The toy car's drive slips if its wheels are hard, so we need a soft tyre for the plastic hub. Four per car, 80,000 a year.

Take the hub's inner rim edge as datum, measuring outward along the axle. The seat is 32 mm across at the rim and narrows by 1° a side until 10.1 mm. There a shoulder steps down to a 26.2 mm face that runs on to 12.6 mm. The complete wheel must be about 37 mm across, because the gearing depends on it, and about 12 mm wide. The other side of the hub is open and has no flange.

At stall the driven pair needs a friction coefficient of 0.55 on a smooth floor. A leaning hand loads one wheel with 34 N. A child fits the tyre by hand, without glue. Use is dry, at 0 to 45 °C.

Grip and a stretch fit both call for an elastic material. TPE gives both and can be injection-moulded without a curing step, which suits 80,000 a year.

The tyre is moulded 2.5% smaller than its seat, so it clamps the hub without glue. A 2.2 mm sidewall turns inward over the hub's shoulder and stops the tyre from sliding inward. The seat's taper matches the hub.

Between the beads is a hollow 6 mm wide and 1.2 mm deep. It softens the tread and saves material. To leave the mandrel, the bead must stretch over the bulge that forms it: 16.8 against 15.6 mm radius, or 8%, which TPE allows.

The tread has a 0.5 mm crown. Three grooves run round it and 24 zigzag grooves run across, each 0.6 mm wide. About 1 mm of material remains between grooves and hollow. The tread needs mould slides that draw outward. Grip at 0.55 should be tested on a dusty floor.

The part in build123d (millimetres):

```python
"""Tyre."""

from math import radians, tan
from build123d import *

WHEEL_D = 37
WHEEL_W = 12
DRAFT = 1
RIM_D, RIM_LIP, FACE_D, SIDEWALL = 32, 0.3, 26.2, 2.2
TYRE_STRETCH = 0.025  # the tyre is moulded this much under its seat, and drawn unstretched
TYRE_R, TYRE_CROWN = 1.4, 0.5
HOLLOW_W, HOLLOW_DEPTH = 6, 1.2  # the tyre is hollow between its two beads
GROOVE_W, GROOVE_DEPTH, GROOVE_PITCH, TREAD_BLOCKS, ZIGZAG = 0.6, 0.6, 2.7, 24, 1.1
TYRE_FACE = RIM_LIP + WHEEL_W
HUB_SHOULDER = TYRE_FACE - SIDEWALL
RIM_TAPER = HUB_SHOULDER * tan(radians(DRAFT))

tread, seat, lip = WHEEL_D / 2, RIM_D / 2 * (1 - TYRE_STRETCH), FACE_D / 2 * (1 - TYRE_STRETCH)
shoulder, middle = tread - TYRE_CROWN, RIM_LIP + WHEEL_W / 2
zigzag = [(ZIGZAG / 2 * (-1) ** k, k * GROOVE_PITCH) for k in range(-2, 3)]
zigzag = [(zigzag[0][0], -WHEEL_W), *zigzag, (zigzag[-1][0], WHEEL_W)]
with BuildPart() as tyre:
    with BuildSketch(Plane.XZ) as section:
        with BuildLine():
            Polyline((shoulder, TYRE_FACE), (lip, TYRE_FACE), (lip, HUB_SHOULDER), (seat - RIM_TAPER, HUB_SHOULDER), (seat, RIM_LIP), (shoulder, RIM_LIP))
            ThreePointArc((shoulder, RIM_LIP), (tread, middle), (shoulder, TYRE_FACE))
        make_face()
        fillet(section.vertices().group_by(Axis.X)[-1], TYRE_R)
        with Locations(*((tread, middle + k * GROOVE_PITCH) for k in (-1, 0, 1))):
            Rectangle(2 * GROOVE_DEPTH, GROOVE_W, mode=Mode.SUBTRACT)
        with Locations((seat - HOLLOW_DEPTH / 2, (RIM_LIP + HUB_SHOULDER) / 2 + RIM_LIP)):
            RectangleRounded(3 * HOLLOW_DEPTH, HOLLOW_W, HOLLOW_DEPTH, mode=Mode.SUBTRACT)
    revolve(axis=Axis.Z)
    with BuildPart(mode=Mode.PRIVATE) as groove:
        with BuildSketch(Plane.YZ.offset(tread - GROOVE_DEPTH - 0.1)):
            with Locations((0, middle)):
                Polygon(*((a + GROOVE_W / 2, z) for a, z in zigzag), *((a - GROOVE_W / 2, z) for a, z in reversed(zigzag)), align=None)
        extrude(amount=2 * GROOVE_DEPTH)
    with PolarLocations(0, TREAD_BLOCKS, start_angle=180 / TREAD_BLOCKS):
        add(groove.part, mode=Mode.SUBTRACT)

result = tyre.part
```
